- Fixes the top of a landing leg under the frame of a 110 kg drone.
- Datum: on the right beam's flat underside, in the line of its screws, level with the leg; x outboard, y forward along the beam, z up, mm.
- Beam: M6 threads at y -36 and 26, with flat underside to 13 outboard and 10 inboard of the line.
- Leg: aluminium tube, 25 outside and 22 inside, with rain running inside. Its axis meets the underside at x -9.4. Going down, it leans 6.7° outboard and 8.1° aft. Its end stops 12 below the beam, measured along the leg. Its forward wall has a 3.3 hole for a set screw, 38 below the beam by the same measure.
- The leg must neither turn nor drop out in flight.
- Landing: 1.1 kN up the leg, which is twice the weight on two legs.
- 2,000 a year, in rain and mud.

The leg meets the beam at a slant in two directions, so a straight bracket would need a costly tilt. A casting simply takes the angle: the mould follows the leg's axis, and only the bore and the holes are machined. A380 is light and flows into ribs.

The tube sits 44 mm deep in a 25.2 mm bore and rests on a ledge, which takes the landing push. Adhesive fills the 0.1 mm gap. Even alone, the bond would see only 1,100 N / (π x 25 x 44 mm²) = 0.3 MPa. An M3 set screw, 18 mm above the mouth, enters the hole in the leg and stops turning and dropping out.

The barrel is 32 mm across at its mouth, a wall of 3.4 mm, and widens upward for draft.

A 7 mm flange, 82 mm long, takes the two M6 screws ahead of and behind the leg. Two ribs along it carry bending from the barrel to the screws. Above the ledge the barrel is cored out, which saves metal and lets rain pass on down the leg.

The model, in CadQuery:

```python
"""Leg socket rear right.

The origin is where the leg's axis meets the beam's underside, 9.4 inboard of the brief's datum; z runs down the leg, x inboard and y forward.
"""

import math
import cadquery as cq

PITCH = 0.5  # M3
CLEAR = 6.6  # M6
FRAME_AT, FRAME_SLOPE = (0, 35.5, 663), 11
BEAM_H = 66
BEAM_SCREW_X = 170
SKID_X = 243
SKID_Z = 17
SPLAY = 7
LEG_D = 25
LEG = dict(corner=-500, lean=19, screws=(-36, 26))
LEG_BORE, LEG_STOP, LEG_SOCKET_L, LEG_SCREW_Z, LEG_FLANGE, LEG_GUSSET = 25.2, 12, 56, 38, 7, 26
X, Y, Z = cq.Vector(1, 0, 0), cq.Vector(0, 1, 0), cq.Vector(0, 0, 1)


def sin(a):
    return math.sin(math.radians(a))


def cos(a):
    return math.cos(math.radians(a))


def tan(a):
    return math.tan(math.radians(a))


def frame(origin, z, x):
    return cq.Location(cq.Plane(origin=origin, xDir=x, normal=z))


def spot(place, x, y, z):
    return cq.Vector(*(place * cq.Location(cq.Vector(x, y, z))).toTuple()[0])


def heading(place, x, y, z):
    return spot(place, x, y, z) - spot(place, 0, 0, 0)


def turned(profile):
    return cq.Workplane("XZ").polyline(profile).close().revolve(360, (0, 0, 0), (0, 1, 0))


def rib(a, b, t, zs, draft=1.0):
    """An upright wall from a to b, which narrows by the draft from the first z to the second."""
    a, b = cq.Vector(a[0], a[1], zs[0]), cq.Vector(b[0], b[1], zs[0])
    run, height = b - a, zs[1] - zs[0]
    inset = height * tan(draft)
    return (
        cq.Workplane(cq.Plane(origin=(a + b) * 0.5, xDir=run, normal=Z))
        .rect(run.Length, t)
        .workplane(offset=height)
        .rect(run.Length - 2 * inset, t - 2 * inset)
        .loft(ruled=True)
    )


FRAME = cq.Location(cq.Vector(*FRAME_AT), X, -FRAME_SLOPE)

# The plane of the landing loop: x along the skid, y up the legs.
loop = frame(cq.Vector(SKID_X, 0, SKID_Z), cq.Vector(cos(SPLAY), 0, sin(SPLAY)), Y)

# Where the leg's axis meets the beam: z down the leg, x toward the other loop.
corner = spot(loop, LEG["corner"], 0, 0)
up = heading(loop, sin(LEG["lean"]), cos(LEG["lean"]), 0)
normal = heading(FRAME, 0, 0, 1)
run = (spot(FRAME, 0, 0, -BEAM_H / 2) - corner).dot(normal) / up.dot(normal)
leg_at = corner + up * run
leg = frame(leg_at, up * -1, (X - up * up.x) * -1)

# The beam's underside over the leg, z down, as seen from the leg.
seat_y = spot(FRAME.inverse, leg_at.x, leg_at.y, leg_at.z).y
seat = leg.inverse * FRAME * frame(cq.Vector(BEAM_SCREW_X, seat_y, -BEAM_H / 2), Z * -1, Y)
seat_plane = cq.Plane(seat)

# The set screw points out across the leg, in the loop's plane.
screw_out = heading(leg.inverse * loop, 0, 0, 1).cross(Z)

# Gussets
a, b = LEG["screws"]
middle = spot(seat.inverse, 0, 0, LEG_GUSSET).x
gusset_profile = (
    cq.Workplane("XZ")
    .workplane(offset=-30)
    .polyline([(a - 3, 0), (b + 3, 0), (b - 3, 9), (middle + 8, LEG_GUSSET), (middle - 8, LEG_GUSSET), (a + 3, 9)])
    .close()
    .extrude(60)
    .val()
    .moved(seat)
)
gussets = rib((spot(seat, 0, -10, 0).x, 0), (spot(seat, 0, 10, 0).x, 0), 13, (-25, 45))
for y in (-10, 10):
    start, stop = spot(seat, a - 20, y, 0), spot(seat, b + 20, y, 0)
    gussets = gussets.union(rib((start.x, start.y), (stop.x, stop.y), 4.4, (-25, 45)))
gussets = gussets.intersect(cq.Workplane(obj=gusset_profile))

# Flange
inset = LEG_FLANGE * tan(27)
flange_length, flange_width = b - a + 20, 26
flange_top = cq.Sketch().rect(flange_length, flange_width).vertices().fillet(9)
flange_bottom = cq.Sketch().rect(flange_length - 2 * inset, flange_width - 2 * inset).vertices().fillet(9 - inset)
flange = (
    cq.Workplane(seat_plane)
    .center((a + b) / 2, 0)
    .placeSketch(flange_top, flange_bottom.moved(cq.Location(cq.Vector(0, 0, LEG_FLANGE))))
    .loft(ruled=True)
)

# Casting, cut off flat at the beam's underside
barrel_r, barrel_l = (LEG_D + 7) / 2, LEG_SOCKET_L + 12
barrel = cq.Solid.makeCone(barrel_r, barrel_r + barrel_l * tan(1), barrel_l, cq.Vector(0, 0, LEG_SOCKET_L), cq.Vector(0, 0, -1))
above_seat = cq.Workplane(seat_plane).workplane(offset=-100).box(200, 200, 100, centered=(True, True, False))
socket = (
    cq.Workplane(obj=barrel)
    .union(flange)
    .union(gussets)
    .cut(above_seat)
    .cut(turned([(0, -15), (10.4, -15), (11, LEG_STOP + 0.5), (0, LEG_STOP + 0.5)]))
)

# Bore for the leg, with a chamfered mouth
bore_r = LEG_BORE / 2
socket = socket.cut(
    turned([
        (0, LEG_STOP),
        (bore_r, LEG_STOP),
        (bore_r, LEG_SOCKET_L - 0.5),
        (bore_r + 1, LEG_SOCKET_L + 0.5),
        (0, LEG_SOCKET_L + 0.5),
    ])
)

# Screw holes through the flange, with the drill's point
r, depth = CLEAR / 2, LEG_FLANGE + 0.6
drill = turned([(0, -2), (r, -2), (r, depth), (0, depth + r / tan(59))]).val()
for s in LEG["screws"]:
    socket = socket.cut(cq.Workplane(obj=drill.moved(seat * cq.Location(cq.Vector(s, 0, 0)))))

# Tapped M3 hole for the set screw
tap_depth = 4.5 + 2 * PITCH
set_screw = (
    cq.Workplane(cq.Plane(origin=(0, 0, LEG_SCREW_Z), xDir=Z, normal=screw_out))
    .workplane(offset=16.3 - tap_depth)
    .circle(3 / 2)
    .extrude(tap_depth + 2)
)
socket = socket.cut(set_screw)

result = socket
```
